- Carries a skateboard's axle and swings to steer when the rider leans. Riders also slide on it along kerbs and rails.
- Datum: deck underside at the truck's middle; x toward the deck's end, z toward the road.
- Axle centre at x = 7, z = 54. The steel axle is 8.2 mm across in the middle and 7.94 mm outside, with grooves 25 mm either side. Wheel washers bear 72 mm either side.
- Pivots in an 11 mm round-ended cup centred at x = 18.1, z = 11, leaning 20 degrees toward -x.
- Kingpin, 9.53 mm, leaning 12 degrees toward +x, passes x = -13.5, z = 42.5. Two 24 mm bushings grip the hanger there, 4 mm apart; it rocks 24 degrees on the pin.
- The kingpin's tip reaches z = 65.4 and must not touch a rail. Its nut and 21.5 mm washer need room.
- 1,250 N a wheel in a landing; road at z = 80.
- 40,000 a year.

Axle, ring and pivot lie in different directions, so one casting joins them: A356 aluminium, gravity cast round the axle and heat treated to T6. The metal fills the axle's grooves and stops it sliding out.

- **Barrel:** 9.5 mm radius round the axle, with a crown that reaches z = 69.5. A plain barrel would end at 63.5, inside the kingpin's tip. The ends narrow to 15 mm across, for the wheel washers.
- **Ring:** 9 mm thick, with a 24.2 mm seat 2.5 mm deep in each face, which leaves the 4 mm between bushings. Its 15 mm hole clears the kingpin at full rock.
- **Web and wings:** a 13 mm triangular web joins pivot to barrel, and two swept wings carry the ring.
- **Recess:** its wall stands 12.5 mm from the ring's axis, clear of the washer. Only 1.0 mm of metal is left there over the axle, which is the weak spot to inspect.

The model, in FreeCAD:

```python
"""Hanger, from the middle of its ring, with z along the kingpin toward the road; the brief measures from the deck."""

import math
import FreeCAD as App
import Part
from FreeCAD import Vector

AXLE_X, KINGPIN_X, KINGPIN_TILT = 7, -22.5, 12
AXLE_Z, PIVOT_Z, PIVOT_TILT, STEER_ANGLE = 54, 11, 20, 45
DRAFT, BLEND_R, CAST_EDGE_R = 2, 1.5, 1  # of the casting
BOSS_TOP = 28
HANGER_W, BARREL_R, CROWN_R, RING_R, SEAT_D = 144, 9.5, 7.5, 17, 24.2
END_R, END_TAPER, END_BLEND_R = 7.5, 35, 6
CROWN_RISE, RING_T = 8, 9
WING_ANGLE, WING = 66, [(25, 2), (62, 10)]  # the swept edge from ring to barrel: y, x
RAMP_X, RAMP_ANGLE, RAMP_R, RAMP_ARC = -3, 36, 60, 20  # the wings' face toward the road, which sweeps up to the barrel's widest place
BELLY, BELLY_R = [(15, -RING_T / 2), (32, 3.5), (64, 12)], 6  # their face toward the deck: y, z
WEB_ANGLE, WEB = 55, [(21, 10), (62, 24.5)]  # the swept edge from pivot to barrel
WEB_T, WEB_EDGE_R, WEB_BLEND_R, WEB_TILT, NOSE_R, NOSE_Z = 13, 6, 3, 12, 7, 14
RECESS_X, RECESS_W, RECESS_R, RECESS_SPREAD, RECESS_FLARE = 12.5, 27, 6.5, 8, 6
SEAT_DEPTH, SEAT_DRAFT, RING_HOLE_D = 2.5, 4, 15
RELIEF_D, RELIEF_DEPTH = 9.6, 0.8  # round the axle in each end face
PIVOT_D = 11
BARREL_H = 13
PRELOAD = 1
WASHER_T = 1.5
LEAD_IN = 0.6
AXLE_D = 7.94
AXLE_L = 209.5
AXLE_WIRE_D, JOURNAL_Y = 8.2, 55  # the cast-in middle; beyond it the journals are ground, a slip fit in the 608 bearings
GROOVE_D, GROOVE_W, GROOVE_Y = 7, 3, 25  # with two undrawn knurls they key the axle in the casting

ORIGIN, X, Y, Z = Vector(0, 0, 0), Vector(1, 0, 0), Vector(0, 1, 0), Vector(0, 0, 1)


def sin(a): return math.sin(math.radians(a))


def cos(a): return math.cos(math.radians(a))


def tan(a): return math.tan(math.radians(a))


FLOOR_Z = RING_T / 2 - SEAT_DEPTH
RING_S = BOSS_TOP + WASHER_T + BARREL_H - PRELOAD + FLOOR_Z
KINGPIN = App.Placement(Vector(KINGPIN_X, 0, 0), App.Rotation(Y, KINGPIN_TILT))
RING = KINGPIN * App.Placement(Vector(0, 0, RING_S), App.Rotation())
RING_X, RING_Z = RING.Base.x, RING.Base.z
PIVOT = App.Placement(Vector(RING_X + (RING_Z - PIVOT_Z) / tan(STEER_ANGLE), 0, PIVOT_Z), App.Rotation(Y, -PIVOT_TILT))
AXLE = App.Placement(Vector(AXLE_X, 0, AXLE_Z), App.Rotation(X, 90))
HANGER_AXLE, HANGER_PIVOT = RING.inverse() * AXLE, RING.inverse() * PIVOT
HANGER_WEB = HANGER_PIVOT * App.Placement(Vector(0, 0, NOSE_Z), App.Rotation(Y, WEB_TILT))


def place(part, placement):
    """The part, moved to a location."""
    moved = part.copy()
    moved.Placement = placement * part.Placement
    return moved


def line(a, b):
    return Part.LineSegment(a, b).toShape()


def arc(a, b, c):
    return Part.Arc(a, b, c).toShape()


def unify(part):
    """The part, with its split faces and edges made whole."""
    tool = Part.ShapeUpgrade.UnifySameDomain(part)
    tool.build()
    return tool.shape()


def new_edges(body, *parts):
    """The edges of a body that none of its parts had."""
    old = Part.makeCompound([e for part in parts for e in part.Edges if not e.Degenerated])
    edges = []
    for e in body.Edges:
        if e.Degenerated:
            continue
        point = e.valueAt(e.getParameterByLength(0.4 * e.Length))
        if old.distToShape(Part.Vertex(point))[0] > 1e-3:
            edges.append(e)
    return edges


def join(a, b, r):
    """Two parts in one, with a fillet where they meet."""
    body = a.fuse(b)
    return body.makeFillet(r, new_edges(body, a, b))


def ball_end(d, rise):
    """A round-ended pin, with the middle of its ball at the origin."""
    tip, top = Vector(0, 0, -d / 2), Vector(0, 0, rise)
    rim, side = Vector(d / 2, 0, rise), Vector(d / 2, 0, 0)
    profile = Part.Wire([
        line(tip, top),
        line(top, rim),
        line(rim, side),
        arc(side, Vector(d / 2 * cos(45), 0, -d / 2 * sin(45)), tip),
    ])
    return Part.Face(profile).revolve(ORIGIN, Z, 360)


def tangent_arc(edge, end):
    """An arc that carries on smoothly from an edge."""
    start = edge.valueAt(edge.LastParameter)
    chord = end - start
    way = edge.tangentAt(edge.LastParameter) + chord * (1 / chord.Length)
    return arc(start, start + way * (chord.Length / way.Length ** 2), end)


def swept_outline(r, angle, points, back):
    """A round nose whose flanks sweep out through points."""
    arcs = [arc(
        Vector(-r * sin(angle), -r * cos(angle), 0),
        Vector(0, -r, 0),
        Vector(r * sin(angle), -r * cos(angle), 0),
    )]
    for x, y in points:
        arcs.append(tangent_arc(arcs[-1], Vector(x, y, 0)))
    rim = Part.makePolygon([Vector(*p, 0) for p in [(x, y), (x, back), (-x, back), (-x, y)]])
    mirrored = [a.mirror(ORIGIN, X) for a in reversed(arcs[1:])]
    return Part.Face(Part.Wire([*arcs, *rim.Edges, *mirrored]))


def rounded_polygon(points, corners, r):
    """A closed outline through points, with some of its corners rounded."""
    spans = []
    for i, p in enumerate(points):
        if i in corners:
            u = (points[i - 1] - p).normalize()
            v = (points[(i + 1) % len(points)] - p).normalize()
            half = math.degrees(u.getAngle(v)) / 2
            middle = (u + v).normalize() * (r / sin(half) - r)
            spans.append([p + u * (r / tan(half)), p + middle, p + v * (r / tan(half))])
        else:
            spans.append([p])
    edges = []
    for i, span in enumerate(spans):
        edges.append(line(spans[i - 1][-1], span[0]))
        if len(span) == 3:
            edges.append(arc(*span))
    return Part.Wire(edges)


def hanger_barrel():
    """The sleeve round the axle, crowned toward the road for grinding."""
    flank = math.degrees(math.asin((BARREL_R - CROWN_R) / CROWN_RISE))
    under_x, under_y = BARREL_R * cos(flank), BARREL_R * sin(flank)
    crown_x, crown_y = CROWN_R * cos(flank), CROWN_RISE + CROWN_R * sin(flank)
    ends = Part.Face(Part.makePolygon([Vector(0, y, z) for y, z in [
        (0, -HANGER_W / 2), (END_R, -HANGER_W / 2), (END_R + HANGER_W / 2 * tan(END_TAPER), 0),
        (END_R, HANGER_W / 2), (0, HANGER_W / 2), (0, -HANGER_W / 2),
    ]])).revolve(ORIGIN, Z, 360)

    end_z = -HANGER_W / 2
    under_left, under_right = Vector(-under_x, under_y, end_z), Vector(under_x, under_y, end_z)
    crown_left, crown_right = Vector(-crown_x, crown_y, end_z), Vector(crown_x, crown_y, end_z)
    section = Part.Wire([
        arc(under_left, Vector(0, -BARREL_R, end_z), under_right),
        line(under_right, crown_right),
        arc(crown_right, Vector(0, CROWN_RISE + CROWN_R, end_z), crown_left),
        line(crown_left, under_left),
    ])
    barrel = Part.Face(section).extrude(Vector(0, 0, HANGER_W)).common(ends)
    barrel = barrel.makeFillet(END_BLEND_R, [
        e for e in barrel.Edges
        if not isinstance(e.Curve, Part.Line) and abs(e.CenterOfMass.z) < HANGER_W / 2 - 1
    ])
    return place(barrel, HANGER_AXLE)


def hanger_web():
    """The triangular web, and the pivot at its nose."""
    outline = swept_outline(NOSE_R, WEB_ANGLE, WEB, WEB[-1][1] + BARREL_R)
    web = outline.translated(Vector(0, 0, -WEB_T / 2)).extrude(Vector(0, 0, WEB_T))
    web = web.makeFillet(WEB_EDGE_R, [e for e in web.Edges if isinstance(e.Curve, Part.Circle)])
    upright = App.Placement(ORIGIN, App.Rotation(Vector(1, 1, 1), 120))  # x to y, y to z
    return join(place(web, HANGER_WEB * upright), place(ball_end(PIVOT_D, NOSE_Z), HANGER_PIVOT), WEB_BLEND_R)


def hanger_yoke():
    """The ring and the two wings that carry it."""
    axle_x, axle_z = HANGER_AXLE.Base.x, HANGER_AXLE.Base.z
    nose_x, nose_z = HANGER_WEB.Base.x, HANGER_WEB.Base.z
    outline = swept_outline(RING_R, WING_ANGLE, WING, nose_x)
    wings = outline.translated(Vector(0, 0, -2 * RING_R)).extrude(Vector(0, 0, 4 * RING_R))
    tilt = App.Placement(ORIGIN, App.Rotation(Y, -2 * DRAFT) * App.Rotation(Z, -90))

    def ramp(a):
        """The point of the ramp where it climbs at angle a."""
        return Vector(RAMP_X + RAMP_R * (sin(a) - sin(RAMP_ANGLE)), -HANGER_W,
                      RING_T / 2 + RAMP_R * (cos(RAMP_ANGLE) - cos(a)))

    foot, top = ramp(RAMP_ANGLE), ramp(RAMP_ANGLE + RAMP_ARC)
    rest = Part.makePolygon([
        top,
        Vector(axle_x, -HANGER_W, axle_z),
        Vector(nose_x, -HANGER_W, nose_z),
        Vector(-2 * RING_R, -HANGER_W, nose_z),
        Vector(-2 * RING_R, -HANGER_W, RING_T / 2),
        foot,
    ])
    side = Part.Face(Part.Wire([arc(foot, ramp(RAMP_ANGLE + RAMP_ARC / 2), top), *rest.Edges]))
    side = side.extrude(Vector(0, 2 * HANGER_W, 0))

    right = [Vector(-HANGER_W, y, z) for y, z in BELLY]
    left = [Vector(-HANGER_W, -y, z) for y, z in BELLY]
    top_right, top_left = Vector(-HANGER_W, right[-1].y, 2 * axle_z), Vector(-HANGER_W, left[-1].y, 2 * axle_z)
    front = Part.Face(Part.Wire([
        line(left[0], right[0]),
        arc(right[0], right[1], right[2]),
        line(right[2], top_right),
        line(top_right, top_left),
        line(top_left, left[2]),
        arc(left[2], left[1], left[0]),
    ])).extrude(Vector(2 * HANGER_W, 0, 0))
    front = front.makeFillet(BELLY_R, [
        e for e in front.Edges
        if e.CenterOfMass.z < BELLY[0][1] + 0.01 and e.Length > HANGER_W
    ])

    yoke = place(wings, tilt).common(side).common(front)

    # the upright walls have level normals
    edges = []
    for face in yoke.Faces:
        u1, u2, v1, v2 = face.ParameterRange
        normal = face.normalAt((u1 + u2) / 2, (v1 + v2) / 2)
        if isinstance(face.Surface, Part.Cylinder) and abs(normal.z) < 0.1:
            edges += [e for e in face.Edges if not isinstance(e.Curve, Part.Line)]
    return yoke.makeFillet(CAST_EDGE_R, edges)


def recess_outline(rise):
    """The room for cone bushing and kingpin nut, so far over the ring."""
    flare = rise * tan(RECESS_FLARE)
    near, mouth = RECESS_W / 2 + flare, RECESS_X - 2 * RING_R
    far = near + 2 * RING_R * tan(RECESS_SPREAD)
    points = [(RECESS_X, -near), (RECESS_X, near), (mouth, far), (mouth, -far)]
    return rounded_polygon([Vector(x, y, RING_T / 2 + rise) for x, y in points], (0, 1), RECESS_R + flare)


def make_axle():
    axle = Part.makeCylinder(AXLE_D / 2, AXLE_L, Vector(0, 0, -AXLE_L / 2))
    axle = axle.makeChamfer(LEAD_IN, [e for e in axle.Edges if isinstance(e.Curve, Part.Circle)])
    axle = axle.fuse(Part.makeCylinder(AXLE_WIRE_D / 2, 2 * JOURNAL_Y, Vector(0, 0, -JOURNAL_Y)))
    for y in (-GROOVE_Y, GROOVE_Y):
        base = Vector(0, 0, y - GROOVE_W / 2)
        groove = Part.makeCylinder(AXLE_D, GROOVE_W, base).cut(Part.makeCylinder(GROOVE_D / 2, GROOVE_W, base))
        axle = axle.cut(groove)
    return axle


hanger = join(hanger_barrel(), hanger_web(), WEB_BLEND_R)
hanger = join(hanger, hanger_yoke(), BLEND_R)

recess = Part.makeLoft([recess_outline(0), recess_outline(4 * RING_T)], True)
body = unify(hanger.cut(recess))
hanger = body.makeFillet(CAST_EDGE_R, [
    e for e in new_edges(body, hanger, recess)
    if e.CenterOfMass.z > RING_T / 2 + 0.01
])

# both bushing seats and the kingpin's hole
seat = rounded_polygon([Vector(x, 0, z) for x, z in [
    (0, 0), (RING_HOLE_D / 2, 0), (RING_HOLE_D / 2 + FLOOR_Z * tan(SEAT_DRAFT), FLOOR_Z), (SEAT_D / 2, FLOOR_Z),
    (SEAT_D / 2 + SEAT_DEPTH * tan(SEAT_DRAFT), RING_T / 2), (0, RING_T / 2),
]], (3,), BLEND_R)
seats = Part.Face(seat).revolve(ORIGIN, Z, 360)
seats = seats.fuse(seats.mirror(ORIGIN, Z))
hanger = hanger.cut(seats).cut(place(make_axle(), HANGER_AXLE))

for z in (HANGER_W / 2 - RELIEF_DEPTH, -HANGER_W / 2):
    relief = Part.makeCylinder(RELIEF_D / 2, RELIEF_DEPTH, Vector(0, 0, z))
    hanger = hanger.cut(place(relief, HANGER_AXLE))

result = hanger
Part.show(result)
```
